- Holds a pipe cutter's hinged lower half shut. It must snap in by itself and open with a gloved thumb, under 50 N.
- Datum: its pivot on the frame's leg; x outward, y away from the catch.
- Pivot: spring pin, free ends up to 10.8 mm across, from z = ±8 to ±25.
- Leg: 16 mm thick at the pivot, its outer edge at x = 11. A lug 15 mm thick stands out to x = 23 from y = 6 upward.
- Catch: a 10 mm pin at (0, −48), reaching z = ±25, carried in a fork 35 mm wide with a 13.5 mm end radius. It arrives from below, and can go 1.5 mm past this place before it settles back, so the hooks fall in freely.
- Spring: 7.5 mm across, along y at x = 16.5, from the lug down to y = −15.5.
- Load: 6.4 kN from catch to pivot, which must not open it.
- Mud; 3,000 a year.

The load runs from one pin to another on both sides of a fork, so the latch is two hooked cheeks joined by a back. It is investment cast in steel, because the room between the cheeks would be slow to mill.

The cheeks are 18.25 to 25 mm from the mid-plane and pass the fork with 0.75 mm a side. Below y = −61 they flare by 12° and lead the fork in. Rounded noses let the arriving pin push the hooks aside.

The hook's seat is an arc of 53 mm about the pivot. The pull therefore passes through the pivot and has no lever to open the latch.

Ribs beside the pivot reach in to z = ±8.5, close to the leg, so the pivot pin is sheared rather than bent. The bore is 11 mm, free on the pin's sprung ends.

A ledge seats the spring 16.5 mm from the pivot. The thumb lever runs to about 66 mm, so the thumb feels roughly a quarter of the spring's force.

CAD program (FreeCAD, mm):

```python
"""Latch."""

import FreeCAD as App
import Part
from FreeCAD import Vector
from math import cos, radians, sin, tan

PIN_D = 10
PIVOT_BORE = 11  # the latch turns on the pivot pin's free ends, which spring open to 10.8 at most
HINGE_X = 108
LATCH_Y = 48
TONGUE_X = 119
LATCH = [(-10, 7.5, 8.5), (-1, -42, 3), (-9, -50, 2.5), (-1, -69, 16), (26, -69, 15), (32.5, 18, 60), (42, 65.5, 2.5), (36, 66.5, 2.5), (25, 10.5, 22)]
LATCH_Z, LATCH_IN_Z = 25, 18.25
LATCH_BACK = [(22.5, -40), (29.7, 36)]  # the inside of the back swings clear of the leg's cast spring lug
FLARE_FROM, FLARE_ANGLE = -61, 12  # the hooks open toward their noses and lead the fork in
RIB_Z, RIB_R, LEDGE_FROM, LEDGE_TO = 8.5, 7.5, -21, -12.5
SPRING_X = 124.5
SPRING_SEAT_D = 8
SPRING_FROM = 32.5


def polar(r, angle, at=(0, 0)):
    return at[0] + r * cos(radians(angle)), at[1] + r * sin(radians(angle))


def outline(*steps):
    """A closed face in XY from its steps: (end,) draws a line, (middle, end) an arc."""
    edges = []
    at = steps[-1][-1]
    for step in steps:
        points = [Vector(*p) for p in (at, *step)]
        edges.append(Part.Arc(*points).toShape() if len(points) == 3 else Part.makeLine(*points))
        at = step[-1]
    return Part.Face(Part.Wire(edges))


def rounded(corners):
    """An outline from its (x, y, radius) corners."""
    steps = []
    for i, (x, y, r) in enumerate(corners):
        corner = Vector(x, y, 0)
        back = (Vector(*corners[i - 1][:2]) - corner).normalize()
        ahead = (Vector(*corners[(i + 1) % len(corners)][:2]) - corner).normalize()
        half = back.getAngle(ahead) / 2
        length = r / tan(half)
        middle = corner + (back + ahead).normalize() * (r / sin(half) - r)
        steps += [(corner + back * length,), (middle, corner + ahead * length)]
    return outline(*steps)


def meets_wall(edge):
    """Whether a rib or the ledge meets a cheek or the back at this edge of the channel."""
    c = edge.CenterOfMass
    return LEDGE_FROM - 1 < c.y < RIB_R + 0.5 and (c.x > 23 or abs(c.z) > 17)


def latch_channel():
    """The room between the cheeks: it leaves the back, two ribs beside the frame's leg and the spring's ledge."""
    nose = TONGUE_X - HINGE_X + 0.03
    ribs = (
        outline(((40, -RIB_R),), ((40, RIB_R),), ((0, RIB_R),), ((-RIB_R, 0), (0, -RIB_R)))
        .translated(Vector(0, 0, -LATCH_Z))
        .extrude(Vector(0, 0, 2 * LATCH_Z))
        .cut(Part.makeBox(100, 3 * RIB_R, 2 * RIB_Z, Vector(-50, -1.5 * RIB_R, -RIB_Z)))
    )
    ledge = Part.makeBox(30, LEDGE_TO - LEDGE_FROM, 2 * RIB_Z, Vector(nose, LEDGE_FROM, -RIB_Z))

    corners = [(-25, -90), (60, -90), (60, -40), *LATCH_BACK, (-25, 36), (-25, -90)]
    channel = Part.Face(Part.makePolygon([Vector(x, y, -LATCH_IN_Z) for x, y in corners]))
    channel = channel.extrude(Vector(0, 0, 2 * LATCH_IN_Z))
    back_edges = [e for e in channel.Edges if 24 < e.CenterOfMass.x < 27 and abs(e.CenterOfMass.y) < 10]
    channel = channel.makeFillet(1.5, back_edges)
    channel = channel.cut(ribs).cut(ledge).removeSplitter()
    channel = channel.makeFillet(0.7, [e for e in channel.Edges if meets_wall(e)])

    y, z = polar(25, 180 - FLARE_ANGLE, (FLARE_FROM, LATCH_IN_Z))
    flare = Part.Face(
        Part.makePolygon(
            [
                Vector(-25, FLARE_FROM, LATCH_IN_Z),
                Vector(-25, y, z),
                Vector(-25, y, -z),
                Vector(-25, FLARE_FROM, -LATCH_IN_Z),
                Vector(-25, FLARE_FROM, LATCH_IN_Z),
            ]
        )
    ).extrude(Vector(85, 0, 0))
    return channel.fuse(flare).removeSplitter()


def latch_block():
    seat = LATCH_Y + PIN_D / 2 + 0.03  # the hook's seat is an arc about the pivot, so the load doesn't open it
    block = rounded(LATCH).translated(Vector(0, 0, -LATCH_Z)).extrude(Vector(0, 0, 2 * LATCH_Z))
    block = block.makeFillet(2, [e for e in block.Edges if abs(e.CenterOfMass.z) > LATCH_Z / 2])

    top = LATCH_Z + 0.5
    shoulder = (12, top - 25)  # arc centres
    waist = polar(25 + 30, 45, shoulder)
    tip = waist[1] - 30
    side = outline(
        ((-80, 0),),
        ((-80, top),),
        ((12, top),),
        (polar(25, 67.5, shoulder), polar(25, 45, shoulder)),
        (polar(30, 247.5, waist), (waist[0], tip)),
        ((57.5, tip),),
        (polar(tip, 45, (57.5, 0)), (57.5 + tip, 0)),
    )
    # x runs along Y and y along Z
    side.Placement = App.Placement(Vector(-60, 0, 0), App.Rotation(Vector(1, 1, 1), 120))
    side = side.extrude(Vector(120, 0, 0))
    side = side.fuse(side.mirror(Vector(0, 0, 0), Vector(0, 0, 1))).removeSplitter()

    wall_r = PIN_D / 2 + 1
    wall = (0, wall_r - seat)
    hook = (
        outline(
            (polar(seat, 262.5), (0, -seat)),
            (polar(wall_r, -12.5, wall), polar(wall_r, 65, wall)),
            ((-12, -36),),
            (polar(seat, 255),),
        )
        .translated(Vector(0, 0, -LATCH_Z))
        .extrude(Vector(0, 0, 2 * LATCH_Z))
    )
    return block.common(side).cut(hook)


pivot = Part.makeCylinder(PIVOT_BORE / 2, 4 * LATCH_Z, Vector(0, 0, -2 * LATCH_Z))
seat_depth = LATCH_Y + LEDGE_TO - SPRING_FROM
spring_seat = Part.makeCylinder(
    SPRING_SEAT_D / 2, 2 * seat_depth, Vector(SPRING_X - HINGE_X, LEDGE_TO - seat_depth, 0), Vector(0, 1, 0)
)
latch = latch_block().cut(latch_channel()).cut(pivot).cut(spring_seat).removeSplitter()

result = latch
Part.show(result)
```
